- Carries an upright linear axis on the saddle of a level one; the upright axis aims an ultrasonic head, so it must stand square.
- Datum: middle of the saddle's top, which is 62 mm wide and 40 mm front to back.
- Saddle: M4 threads 50 mm across by 28 mm front to back; two 4 mm dowels stand up on the centreline, 50 mm apart.
- Upright axis: its 60 mm wide bed has a flat back that must stand 32 mm ahead of the datum, so that its motor hangs clear in front of the lower axis. M4 screws come from the front, 50 mm apart, at heights 15 and 43; two 4 mm dowels, 50 mm apart, at height 29.
- One cable tie with an M3 screw is needed at the rear.
- Load: 30 N down, 116 mm ahead of the datum.
- Splashes of water are possible. 150 a year.

Squareness is the point, so the angle is milled from one piece of 6061 rather than bent or screwed together. It is machined standing on its foot; the holes follow in a jig, and it is anodised with the dowel holes plugged: a film of 0.01 mm would narrow them by about as much, and the slip fit has only 0.008 to 0.016 mm of play.

The foot is 60 x 52 x 8 mm. It runs 12 mm past the saddle's front edge to bring the upright's face to 32 mm. At that edge the 30 N load gives 30 x 96 / 640 mm³ = 4.5 MPa, far below the 240 MPa at which 6061-T6 yields. The 12 mm overhang leans by about 2880 x 12 / (69 000 x 2560) = 0.0002 rad. The upright, whose middle is 89 mm behind the load, leans by about 2670 x 35 / (69 000 x 5000) = 0.0003 rad up to its upper screws. Together that is some 0.03 degrees, so stiffness has ample metal.

The upright is 10 mm thick, which gives the bed's M4 screws 8 mm of thread, and 51 mm high, 8 mm above the upper holes. Dowel holes slip over the saddle's pins in the foot and are a press fit in the upright, so the axis goes back to the same place after service. The foot's screws stand 4.5 mm clear of the upright, measured from their heads. An M3 thread in the rear edge holds the cable tie.

The part in CadQuery (millimetres):

```python
"""Focus angle."""

import cadquery as cq

FOOT_H = 25
BASE_T = 20
FLOOR = FOOT_H + BASE_T
DOWEL_PRESS = 3.98
DOWEL_SLIP = 4.02
BED_W = 60
BED_T = 8
SADDLE = (40, 62)
AXIS_H = 56
SADDLE_HOLES = (14, 25)
SADDLE_DOWELS = [(0, -SADDLE_HOLES[1]), (0, SADDLE_HOLES[1])]
BED_HOLES = {"Long": (-180, 180), "Cross": (-14, 14), "Short": (-14, 14), "Focus": (6, 34)}
WORK_Y = 200
BASIN = (60, 56)
SCAN_Y = 316
FOCUS_Z = 206
ANGLE_T = 10
PITCH = {3: 0.5, 4: 0.7, 5: 0.8, 6: 1, 8: 1.25}
CLEAR = {3: 3.4, 4: 4.5, 5: 5.5}


def tap(body, face, points, m, depth):
    """A blind thread, with its core hole three pitches deeper."""
    body = body.copyWorkplane(face).pushPoints(points).hole(m, depth)
    return body.copyWorkplane(face).pushPoints(points).hole(m - PITCH[m], depth + 3 * PITCH[m])


def bed_holes(size, y0=0):
    return [(x, y0 + y) for x in (-SADDLE_HOLES[1], SADDLE_HOLES[1]) for y in BED_HOLES[size]]


def bed_dowels(size, y0=0):
    """The long beds have none: their screws stand far apart."""
    return [(x, y0 + sum(BED_HOLES[size]) / 2) for x in (-SADDLE_HOLES[1], SADDLE_HOLES[1]) if size != "Long"]


ANGLE_FACE, ANGLE_TOP = WORK_Y + BASIN[1] / 2 + AXIS_H - SCAN_Y, FOCUS_Z - FLOOR - 2 * AXIS_H
ANGLE_DOWELS = [(x, ANGLE_TOP - y) for x, y in bed_dowels("Focus")]
ANGLE_TIE = cq.Workplane("ZX", origin=(0, SADDLE[0] / 2, BED_T / 2))

foot_top = cq.Workplane("XY", origin=(0, 0, BED_T))
front = cq.Workplane("XZ", origin=(0, ANGLE_FACE, 0))

p = (
    cq.Workplane("XY", origin=(-BED_W / 2, ANGLE_FACE, 0))
    .box(BED_W, SADDLE[0] / 2 - ANGLE_FACE, BED_T, centered=False)
    .union(
        cq.Workplane("XY", origin=(-BED_W / 2, ANGLE_FACE, 0))
        .box(BED_W, ANGLE_T, ANGLE_TOP + 2, centered=False)
    )
)
p = (
    p.copyWorkplane(foot_top)
    .rarray(2 * SADDLE_HOLES[1], 2 * SADDLE_HOLES[0], 2, 2)
    .hole(CLEAR[4], BED_T)
    .copyWorkplane(foot_top)
    .pushPoints([at[::-1] for at in SADDLE_DOWELS])
    .hole(DOWEL_SLIP, BED_T)
)
p = (
    p.copyWorkplane(front)
    .pushPoints([(x, ANGLE_TOP - y) for x, y in bed_holes("Focus")])
    .hole(4, ANGLE_T)
    .copyWorkplane(front)
    .pushPoints(ANGLE_DOWELS)
    .hole(DOWEL_PRESS, ANGLE_T)
)
p = tap(p, ANGLE_TIE, [(0, 0)], 3, 6)

result = p
```
